Upright bars close the upper part of a forklift's load guard, so that boxes cannot fall back toward the driver. Each stands between a cross rail, 30 mm deep front to back, and the underside of a hoop 335 mm above it, whose front edge is flush with the rail's. The bars follow each other at 150 mm. When 1,600 kg lean on the guard with the mast tilted back 6.5° and the truck starting at 1.2 m/s², they press with 3.7 kN, shared by at least two bars. The driver looks through between them. There are six to a truck, 1,200 a year.

The driver needs to see through and the load pushes from the front, so each bar stands edge-on: 8 mm wide to the eye and 30 mm deep. At 150 mm pitch, 142 mm stay open.

Half of the 3.7 kN at mid-length gives 1,850 N × 335 mm / 4 = 155 N·m. The section has 8 × 30² / 6 = 1,200 mm³, so the stress is 129 MPa, well under the 235 MPa of plain S235. Turned flat, the same bar would yield.

It is a standard flat bar sawn to 335 mm and welded at both ends. The depth equals the rail's, which keeps the guard's front flat, with no edge for a carton to catch on.

CAD program (CadQuery, mm):

```python
"""Backrest bar. X points forward, to the load. Z = 0 lies 1075 under the rail's top; the hoop's top is at 1420, and the hoop is 10 thick."""

import cadquery as cq

BACKREST_TOP = 1420
BACKREST_RAIL = 1075

result = (
    cq.Workplane("XY", origin=(0, 0, BACKREST_RAIL))
    .rect(30, 8)
    .extrude(BACKREST_TOP - 10 - BACKREST_RAIL)
)
```
